- One sheet of one tooth in a twelve-tooth motor stator. Datum: motor axis, x along the tooth.
- Each tooth is stacked 45 mm long, wound alone, then closed into a ring with eleven others, 30° apart.
- The ring is 76 mm outside, with a housing shrunk on at least 0.1 mm tight. A 2 mm dowel through the housing ends 37 mm from the axis and keys one tooth; any tooth may be that one.
- The rotor is 39 mm in diameter and needs 0.5 mm of air all round.
- Flux: 0.38 mWb a tooth, reversing at 200 Hz at rated speed.
- The slot must hold 50 turns of 0.8 mm wire a tooth, with insulation.
- Sheets must find each other in the stack without a jig.
- 54 million a year, at a price that rules out special steel.

At 54 million a year this is a progressive-die stamping, in 0.5 mm M400-50A, 90 sheets to a tooth.

The tooth is 5.6 mm wide: 0.38 mWb over 5.6 × 45 mm is 1.5 T, which leaves the rest of the slot for copper. Half that flux turns each way into the back, whose narrowest part is 3 mm at the joints, or 1.4 T. The tip widens to 8 mm to gather flux and to stop the winding's insulation.

Each side edge lies at 15°, with a round tongue of 0.8 mm radius on one and a groove 0.03 mm larger on the other, so the teeth locate as the ring closes. Two half-sheared pegs, 1.5 mm across and 0.25 mm high, locate sheet on sheet. A notch 2.04 mm wide in the back takes the dowel. Every sheet has it, so one die serves all.

The model, in CadQuery:

```python
"""Stator lamination."""

from math import cos, radians, sin, tan
import cadquery as cq

FRAME = 80
DOWEL_D = 2
PIN_WAY_W = DOWEL_D + 0.04  # a groove that a dowel keys
TEETH, SHEET_T = 12, 0.5
STATOR_D, STATOR_BORE = 76, 40  # the housing is shrunk on, 0.1 tight at least; a frame at 105 C takes 0.07 of that
TOOTH_W, TIP_W, TIP_X, BACK_X = 5.6, 8, 20.8, 33.8
TONGUE_AT, TONGUE_R, TONGUE_PLAY = 36.5, 0.8, 0.03
BACK_NOTCH_X = 36.9  # a notch behind each tooth: one takes the housing's key, resin fills all
PEG_D, PEG_H, STATOR_PEGS = 1.5, 0.25, (26, 35)  # half-sheared pegs locate sheet on sheet


def polar(r, angle):
    return r * cos(radians(angle)), r * sin(radians(angle))


def slope(length, angle):
    return length * tan(radians(angle))


WEDGE = 180 / TEETH

ring = cq.Workplane("XY").circle(STATOR_D / 2).circle(STATOR_BORE / 2).extrude(SHEET_T)
tongue = cq.Workplane("XY").pushPoints([polar(TONGUE_AT, WEDGE)]).circle(TONGUE_R).extrude(SHEET_T)
groove = cq.Workplane("XY").pushPoints([polar(TONGUE_AT, -WEDGE)]).circle(TONGUE_R + TONGUE_PLAY).extrude(SHEET_T)
notch = cq.Workplane("XY").center(BACK_NOTCH_X + 3 / 2, 0).rect(3, PIN_WAY_W).extrude(SHEET_T)

sheet = (
    cq.Workplane("XY")
    .polyline([
        (TIP_X - 3, 0),
        (TIP_X - 3, TIP_W / 2),
        (TIP_X, TIP_W / 2),
        (TIP_X, TOOTH_W / 2),
        (BACK_X, TOOTH_W / 2),
        (BACK_X, slope(BACK_X, WEDGE)),
        (FRAME / 2, slope(FRAME / 2, WEDGE)),
        (FRAME / 2, 0),
    ])
    .mirrorX()
    .extrude(SHEET_T)
    .intersect(ring)
    .union(tongue)
    .cut(groove)
    .cut(notch)
)
pegs = [(x, 0) for x in STATOR_PEGS]

lamination = (
    sheet
    .union(cq.Workplane("XY").pushPoints(pegs).circle(PEG_D / 2).extrude(SHEET_T + PEG_H))
    .cut(cq.Workplane("XY").pushPoints(pegs).circle(PEG_D / 2).extrude(PEG_H))
)

result = lamination
```
